The back of a rinsing bowl floats on rubber mounts together with its 16 kg motor drive, while the bowl's wall stands still. A flexible ring must close the gap between them.

- Radii are from the bowl's axis, which falls by 10° toward the rear.
- Fixed side: a flange and a mounting plate, both bored to radius 161, with 2 mm between them. A spacer fills that gap from radius 167.5 outward.
- Floating side: a clamp ring and the bowl's back, overlapping from radius 141 to 153.5, also 2 mm apart. Sixteen spacers of 7 mm cross the gap at radius 147.
- Stiffness: about 50 N/mm across the axis. With 75 N/mm from the mounts, this puts the sway between the rinsing speed of 300 rpm and the drying speed of 1,000 rpm.
- Media: deionized water, hydrogen peroxide and hot nitrogen, with the bowl at 82 °C. No water may stand in the ring.
- 200 a year.

Two jobs pull apart here: the rims must be thick enough to seal, and the part between them soft enough to let the drive sway. So two flat rims, 2.5 mm thick, are joined by a fold only 1 mm thick.

In the 2 mm gaps the rims are squeezed by a fifth. The outer one ends at radius 166.5, 1 mm short of the spacer. The squeeze widens the 5.5 mm that lie in the gap by a quarter, or 1.4 mm, about half of it outward. That leaves some 0.3 mm to swell, enough for about 9% by volume. Sixteen holes of 7.2 mm pass the inner spacers.

The fold stands 9 mm forward between radius 154.5 and 160, at its foot 1 mm clear of clamp ring and flange. Its hollow opens to the dry rear and so takes no water. The gaps beside it do: they open forward and the bowl leans back, so between walls along the axis water stands at the bottom about 1 mm deep, some 0.1 ml in all. The fold's inner wall therefore leans outward by 15°, and at the bottom falls forward by 5°.

The floor of the outer gap is the flange. Its designer is asked to bevel the lowest 40 mm of its bore, from radius 161 at the back to 163 at the front. Over the flange's 5 mm that is 22°, so this floor falls forward by 12°, into the drain trough. Without the bevel some 0.04 ml still stands there after each rinse, and the need is missed. With it both gaps run empty, but drops can cling in them. No run may end before the hot nitrogen has dried these gaps, and they are to be tested for drops then.

The lean takes a twentieth off the fold's developed length, which raises the ring's stiffness from 50 to some 52 N/mm. This is an estimate to be tested. With the mounts it gives √(127,000 / 16) = 89 rad/s, about 850 rpm.

Fluoroelastomer suits the heat and the peroxide. A tongue on the mould's core forms the fold.

The part in OpenSCAD (millimetres):

```openscad
// Bowl seal. Fluoroelastomer, as moulded, before it is squeezed at rim and bore. Its thin fold lets the bowl's back float, and stands into the bowl, so that its hollow holds no water.

$fn = 96;

SHEET_PLAY = 0.2;
BOWL_SEAL_R = 166.5;
BOWL_SEAL_T = 2.5;
// the seal's fold, between clamp ring and flange: some 52 N/mm across the axis
FOLD_R = [154.5, 160];
FOLD_H = 9;
FOLD_T = 1;
FOLD_CROWN = 1.5;
FOLD_LEAN = 15;  // degrees, of its inner wall; the bowl leans back by 10, so that water runs off forward
CLAMP_R = [141, 153.5];
CLAMP_STUDS = [147, 16, 5];  // radius, count, first angle
STUD_SPACER = [7, 5.7];  // outside, bore

eps = 0.1;
ARC_STEPS = 6;

function xy(p) = [p[0], p[1]];
function unit(v) = v / norm(v);

// The arc that rounds a corner p between its neighbours a and b.
function corner(a, p, b, r) =
    let (u = unit(a - p), v = unit(b - p),
         half = acos(u * v) / 2, turn = 180 - 2 * half,
         centre = p + unit(u + v) * r / sin(half),
         start = p + u * r / tan(half) - centre,
         end = p + v * r / tan(half) - centre)
    [for (i = [0 : ARC_STEPS])
        let (w = turn * i / ARC_STEPS)
        centre + (start * sin(turn - w) + end * sin(w)) / sin(turn)];

// A closed outline; a third number rounds that corner.
module profile(points) {
    n = len(points);
    polygon([for (i = [0 : n - 1])
        let (p = points[i])
        each len(p) > 2
            ? corner(xy(points[(i + n - 1) % n]), xy(p), xy(points[(i + 1) % n]), p[2])
            : [p]]);
}

// To revolve about z: (radius, depth) points.
module half_section(points) {
    mirror([0, 1]) profile(points);
}

module circle_of(radius, count, first) {
    for (k = [0 : count - 1])
        rotate([0, 0, first + 360 * k / count]) translate([radius, 0, 0]) children();
}

module seal() {
    inner = FOLD_R[0];
    outer = FOLD_R[1];
    t = FOLD_T;
    r = FOLD_CROWN;
    lean = tan(FOLD_LEAN);
    wall = t / cos(FOLD_LEAN);  // the leaning wall, measured along the radius

    difference() {
        rotate_extrude($fn = 240)
            half_section([
                [CLAMP_R[0], 0],
                [inner, 0, t / 2],
                [inner + FOLD_H * lean, -FOLD_H, r],
                [outer, -FOLD_H, r],
                [outer, 0, t / 2],
                [BOWL_SEAL_R, 0],
                [BOWL_SEAL_R, BOWL_SEAL_T],
                [outer - t, BOWL_SEAL_T, t],
                [outer - t, t - FOLD_H, r - t],
                [inner + wall + (FOLD_H - t) * lean, t - FOLD_H, r - t],
                [inner + wall - BOWL_SEAL_T * lean, BOWL_SEAL_T, t],
                [CLAMP_R[0], BOWL_SEAL_T]
            ]);
        circle_of(CLAMP_STUDS[0], CLAMP_STUDS[1], CLAMP_STUDS[2])
            translate([0, 0, -BOWL_SEAL_T - eps])
                cylinder(d = STUD_SPACER[0] + SHEET_PLAY, h = BOWL_SEAL_T + 2 * eps);
    }
}

seal();
```
